A pneumatic clamp has two side links, whose upper eyes share one steel pivot bolt. Each eye needs a renewable lining, so that wear doesn't scrap the link.

Requirements:

- Link eye: tempered steel, 19.00 mm bore, 10 mm through. The lining must not turn or creep in it.
- Bolt: ground to 14.95 mm. It turns in the lining with about 0.05 mm of play on the diameter once everything is fitted.
- Other parts run close to both faces of the eye, so nothing may stand out beyond them.
- Radial load: 17 kN while the clamp holds. The joint rocks at each opening and closing, many times a shift.
- Grease is put in at assembly, and oil is added monthly. A supply must stay in the joint between times.
- Grinding dust and weld spatter are normal, at 0 to 50 °C.
- Quantity: 3,000 a year.

The lining is a plain ring with a wall of 2 mm, turned from 100Cr6, hardened through and ground inside and out. Hardening suits a joint that rocks under high pressure in dust.

The outside is 19.04 mm, so 0.04 of interference holds it in the 19.00 mm eye. Pressing it in closes so thin a ring by an estimated 0.02 mm. The bore is therefore ground to 15.02, to end at 15.00 and give the 14.95 mm bolt its 0.05 of play.

It is 10 mm long, flush with both faces of the eye. Chamfers of 0.3 mm at both ends lead it into the eye and the bolt into the bore.

A groove 1.5 mm wide and 0.3 deep runs round the middle of the bore and stores grease. Groove and chamfers leave 7.9 mm of bearing length, so the pressure is 17,000 / (15 x 7.9) = 143 MPa.

The model, in CadQuery:

```python
"""Link bush."""

import cadquery as cq

GRIP = 0.04
BUSH_CLOSE = 0.02  # what a thin bush loses in its bore when it is pressed in
FINE_EDGE = 0.3
BOSS_T = 10
PIVOT_D, SIDE_EYE_D = 15, 19  # nominal size of the bolt; bore of the link's eye
GREASE_W, GREASE_DEPTH = 1.5, 0.3  # groove round the bore, packed at assembly
LINK_BUSH_BORE = PIVOT_D + BUSH_CLOSE

seat_d = SIDE_EYE_D
bore = LINK_BUSH_BORE
length = BOSS_T

bush = (
    cq.Workplane("XY")
    .circle((seat_d + GRIP) / 2)
    .circle(bore / 2)
    .extrude(length)
    .edges("%CIRCLE")
    .chamfer(FINE_EDGE)
)

groove = (
    cq.Workplane("XY", origin=(0, 0, length / 2))
    .circle(bore / 2 + GREASE_DEPTH)
    .extrude(GREASE_W / 2, both=True)
)

result = bush.cut(groove)
```
